On the rover's top shelf lies a short rail of 30 x 30 slotted profile, 110 mm long, to which the users tie loose leads and small gear. I need a little upright for it, over which the tie is led so that it stays up off the rail. Two a year.

Datum is the rail's left end, on its top face. The upright stands with its centre 75 mm to the right, in line with the rail, whose 8 mm slot runs along the top. The tie passes about 36 mm above the rail, so stay below that.

Allow for a sideways pull of 50 N at the upright's top. It should come off with a hexagon key.

A pull of 50 N on something under 36 mm high is a small load, so the piece can be an offcut of the same 30 x 30 profile, 6063-T6. That costs one saw cut.

A bought corner bracket with 28 mm legs holds it to the rail, with an M6 screw and slot nut in each leg. The stub is cut to 28 mm, so the bracket's leg supports it over its whole height and the tie still passes over it. The bracket goes on the left, where 60 mm of rail is free; on the right only 20 mm remains.

The pull gives 50 × 28 = 1,400 N mm at the foot. The screw sits 15 mm up, so it sees about 93 N, which is little for M6. As the bracket does the holding, the ends stay plain, without threads.

The part in CadQuery (millimetres):

```python
"""Holder stub. Its foot stands on z = 0, centred on the origin, which lies on the rail's top face, 75 mm right of the rail's left end."""

import math
import cadquery as cq

BAR = 30
HALF_BAR = BAR / 2
BAR_CORNER = 2
SLOT = 8.2
LIP = 2.1
CAVITY = 16.5
CORE = 11
CORE_HOLE = 6.8
WEB = 1.6
VOID, VOID_PITCH = 3.9, 23.2
HOLDER_STUB_L = 28

shoulder = CAVITY / 2 + WEB / math.sqrt(2)
floor = CORE / 2 - WEB / math.sqrt(2)
half = [(HALF_BAR, SLOT / 2), (HALF_BAR - LIP, SLOT / 2), (HALF_BAR - LIP, CAVITY / 2), (shoulder, CAVITY / 2), (CORE / 2, floor)]

length = HOLDER_STUB_L

slot = (
    cq.Workplane("XY")
    .polyline(half + [(x, -y) for x, y in reversed(half)])
    .close()
    .extrude(length)
)

bar = (
    cq.Workplane("XY")
    .rect(BAR, BAR)
    .extrude(length)
    .edges("|Z")
    .fillet(BAR_CORNER)
    .faces(">Z")
    .workplane()
    .rarray(VOID_PITCH, VOID_PITCH, 2, 2)
    .rect(VOID, VOID)
    .cutThruAll()
    .faces(">Z")
    .workplane()
    .hole(CORE_HOLE)
)
for angle in (0, 90, 180, 270):
    bar = bar.cut(slot.rotate((0, 0, 0), (0, 0, 1), angle))

result = bar
```
